At each end of a magnet rotor, a plate clamps the sheets and supports the end of the magnets' glass bandage. The core's end face is z = 0, outward positive.

- Shaft seat: 36.06 mm diameter. At one end a shaft collar stops the plate at z = 4.
- Core 64 mm in diameter; magnets on it reach 72 mm.
- Four 4 mm tie rods on radius 25, 90° apart, with nuts 7 mm across flats and 3.2 mm high.
- Bandage 0.3 mm thick, running 9 mm past the core. A steel ring of 70.54 mm bore presses over it from z = 11 inward to z = 4.
- Balancing putty needs a place where rotation can't throw it off.
- The plate must not short-circuit the magnets' flux.
- Speed 2,000 rpm, up to 130 °C; fitted hot at 180 °C.
- 6,000 a year.

Steel would bridge the magnets' ends, so the plate is aluminium 6061-T6. It is round but for four holes, which suits turning from bar and drilling.

The disc is 4 mm thick, as the shaft collar requires. It starts at 72 mm diameter, level with the magnets, then slopes to 70 mm so that the bandage comes down without a sharp edge. A rim of that diameter runs on to z = 11 and supports bandage and ring.

The rim is 3 mm thick. Its 64 mm inside leaves about 3 mm round the nuts' corners, and putty pressed against it is held by rotation.

The 36.02 mm bore grips the shaft by 0.04 mm when cold. Aluminium outgrows steel, so this grip is gone near 115 °C; from there the tie rods hold the plate. Their 4.5 mm holes leave play for stacking. Both edges of the bore are chamfered by 0.5 mm.

The part in build123d (millimetres):

```python
"""Rotor end plate."""

from math import cos, hypot, radians, sin
from build123d import *

LEAD_IN = 0.5
CLEAR = {2.5: 2.9, 3: 3.4, 4: 4.5, 5: 5.5}
CORE_D, SEAT_D, CORE_GRIP = 64, 36, 0.06
MAGNET_T = 4
ROTOR_D = CORE_D + 2 * MAGNET_T
ROD_R = 25
END_T, END_RIM_D, END_RIM_L, END_GRIP = 4, 70, 7, 0.04
END_BORE = SEAT_D + CORE_GRIP - END_GRIP


def polar(r, angle):
    return r * cos(radians(angle)), r * sin(radians(angle))


def circle_of(r, count, first=0):
    return [polar(r, first + 360 * k / count) for k in range(count)]


TIE_RODS = circle_of(ROD_R, 4)


def outline(corners, plane=Plane.XY):
    """A face through corners (x, y) or (x, y, radius)."""
    with BuildSketch(plane) as sketch:
        with BuildLine():
            Polyline([c[:2] for c in corners], close=True)
        make_face()
        for radius in {c[2] for c in corners if len(c) > 2}:
            spots = [c for c in corners if c[2:] == (radius,)]
            fillet([v for v in sketch.vertices() if any(hypot(v.X - c[0], v.Y - c[1]) < 1e-6 for c in spots)], radius)
    return sketch.sketch


def half_section(corners):
    """A section to revolve about z, through corners (r, z) or (r, z, radius)."""
    return outline(corners, Plane.XZ)


END_PLATE_RIM = [(ROTOR_D / 2, 0), (ROTOR_D / 2, 1), (END_RIM_D / 2, END_T - 0.5), (END_RIM_D / 2, END_T + END_RIM_L)]

bore = END_BORE / 2
with BuildPart() as plate:
    revolve(half_section([(bore, LEAD_IN), (bore + LEAD_IN, 0), *END_PLATE_RIM, (CORE_D / 2, END_T + END_RIM_L), (CORE_D / 2, END_T), (bore + LEAD_IN, END_T), (bore, END_T - LEAD_IN)]), Axis.Z)
    with Locations(*TIE_RODS):
        Hole(CLEAR[4] / 2)

result = plate.part
```
